- Supports one outer corner of a steel bench that carries two cassettes of wafer frames. There is a left and a right corner.
- Datum: the bench's outer corner, at floor-plate level.
- Below: the floor plate at height 0, and a 50 mm angle sill that meets the leg from the side.
- Above: the bench top's underside at 690.
- Rails, all 40 high: a front rail and a side rail with their tops at 690, and a second side rail with its top at 500.
- Front panel: 1.5 mm sheet, removable, lying on the leg's front face. Its 4.5 mm holes are 25 from the corner, at heights 100 and 600.
- An end panel covers the leg's other outer face.
- Load: bench, stages and full cassettes weigh about 70 kg. Allow for all of it on one leg.
- Quantity: 40 a year, for a clean room.

One piece should serve both corners, so the leg is the same seen from either side.

It is 50 x 50 x 5 angle in S235, sawn square to 690 mm. The heel points outward. That gives the front and end panels flat faces, and the rails and sill have leg edges to be welded to. It is powder-coated with the bench frame.

Strength is ample. At the screw holes the section is 435 mm², and 690 N on it gives 1.6 MPa. The 50 mm width is there for the joints and the panel screws.

The front panel needs two M4 threads, 25 mm from the corner. On the left leg they fall in one flange and on the right leg in the other. I tap both flanges at 100 and 600 mm. Two threads on each leg stay unused behind the end panel, and in return no left and right legs can be mixed up at the welding bench.

The part in build123d (millimetres):

```python
"""Bench leg. It stands on the floor plate at z = 120, so the origin lies 120 below the bench's outer corner at floor-plate level."""

import math
from functools import cache
from itertools import product as cross
from typing import NamedTuple
from build123d import *

Y = Vector(0, 1, 0)
HERE = Location()
THREAD_PITCH = {3: 0.5, 4: 0.7, 5: 0.8, 6: 1, 8: 1.25, 10: 1.5, 16: 2}
CAP, BUTTON, GRUB, EARTHING = "ISO4762", "ISO7380", "ISO4026", "earthing screw with captive toothed lock washer"
RETAINING = "bearing retaining screw with locking patch, flat head 19.5,"
SCREW_LENGTHS = {  # the lengths that are kept in stock
    CAP: {3: (8,), 4: (8, 16, 60), 5: (8, 16, 20, 35, 70, 110), 6: (25,), 8: (20,)},
    BUTTON: {4: (8,)},
    RETAINING: {8: (10,)},
    GRUB: {5: (5,)},
    EARTHING: {5: (8,)},
}
SCREW_NAMES = {CAP: "Cap screw", BUTTON: "Button screw", GRUB: "Set screw", EARTHING: "Earth screw", RETAINING: "Retaining screw"}


class Span(NamedTuple):
    """The room that a piece takes in its section."""

    x0: float
    x1: float
    y0: float
    y1: float
    z0: float
    z1: float
    x = property(lambda s: (s.x0 + s.x1) / 2)
    y = property(lambda s: (s.y0 + s.y1) / 2)
    z = property(lambda s: (s.z0 + s.z1) / 2)
    low = property(lambda s: Vector(s.x0, s.y0, s.z0))
    size = property(lambda s: (s.x1 - s.x0, s.y1 - s.y0, s.z1 - s.z0))

    def xs(self, inset=0):
        return self.x0 + inset, self.x1 - inset

    def ys(self, inset=0):
        return self.y0 + inset, self.y1 - inset

    def zs(self, inset=0):
        return self.z0 + inset, self.z1 - inset

    def but(self, **faces):
        return self._replace(**faces)

    def inset(self, x=0, y=0, z=0):
        return Span(*self.xs(x), *self.ys(y), *self.zs(z))


class Screws(NamedTuple):
    """A set of like screws. The points lie on the joint face, way is where the shanks point, grip is what they clamp."""

    kind: str
    d: int
    length: int
    grip: float
    seats: tuple
    size = property(lambda s: f"M{s.d}x{s.length}")
    name = property(lambda s: f"{SCREW_NAMES[s.kind]} {s.size}")

    def on(self, *places):
        return self._replace(seats=tuple(place * seat for place in places for seat in self.seats))


def grid(xs, ys, zs):
    return list(cross(*(v if isinstance(v, tuple) else (v,) for v in (xs, ys, zs))))


def facing(at, z_way, x_way=None):
    return Location(Plane(origin=at, z_dir=z_way, x_dir=x_way))


def screws(d, way, points, grip, bite=None, kind=CAP):
    length = next(n for n in SCREW_LENGTHS[kind][d] if n >= grip + (bite or 1.25 * d))
    return Screws(kind, d, length, grip, tuple(facing(point, way) for point in points))


def skin(span, face, t):
    """The layer of a span that lies at one face, such as "z1"."""
    other = face[0] + ("1" if face[1] == "0" else "0")
    return span.but(**{other: getattr(span, face) + (t if face[1] == "0" else -t)})


def corner(span):
    """The low corner of a span, from which its block is built."""
    return Pos(span.low)


FLOOR_Z = 120
CAGE_Z = 1750
ANGLE, ANGLE_T = 50, 5
SHEET = 1.5
POST = Span(0, ANGLE, 0, ANGLE, FLOOR_Z, CAGE_Z)
UNLOADER_W, UNLOADER_L, CABINET_D = 1100, 1000, 550


def corners(span):
    """Places for four angle posts, heels outward."""
    return [Pos(x, y) * Rot(0, 0, 90 * k) for k, (x, y) in enumerate([(span.x0, span.y0), (span.x1, span.y0), (span.x1, span.y1), (span.x0, span.y1)])]


BENCH_Z = 810
BENCH = Span(0, UNLOADER_W, CABINET_D, UNLOADER_L, FLOOR_Z, BENCH_Z)
BENCH_FRONT_SCREWS = screws(4, -Y, grid(BENCH.xs(25), UNLOADER_L, (220, 720)), SHEET, 5, BUTTON)
CUT = Mode.SUBTRACT
FROM_BASE = (Align.CENTER, Align.CENTER, Align.MIN)


def block(span, each=(HERE,), mode=Mode.ADD):
    with Locations(*[place * corner(span) for place in each]):
        Box(*span.size, align=Align.MIN, mode=mode)


def angle_bar(span, legs, t=ANGLE_T):
    """Stock angle whose legs lie at two faces of the span."""
    for face in legs.split():
        block(skin(span, face, t))


def holes_for(fixing, d, start, depth, each):
    """Holes on the axes of a set of screws; a piece that stands in several places gets those of each."""
    with Locations(*[place.inverse() * seat * Pos(0, 0, start) for place in each for seat in fixing.seats]):
        Cylinder(d / 2, depth, align=FROM_BASE, mode=CUT)


def tap_depth(fixing):
    return fixing.length - fixing.grip + math.ceil(6 * THREAD_PITCH[fixing.d]) / 2


def tap(*fixings, each=(HERE,), depth=None, sunk=0):
    for fixing in fixings:
        lead = sunk + 1 if fixing.kind == GRUB else 0
        holes_for(fixing, fixing.d, -lead, (depth or tap_depth(fixing)) + lead, each)


@cache
def make_bench_leg():
    with BuildPart() as part:
        angle_bar(POST.but(z1=BENCH_Z), "x0 y0")
        tap(BENCH_FRONT_SCREWS, each=corners(BENCH)[2:])
    return part.part


result = make_bench_leg()
```
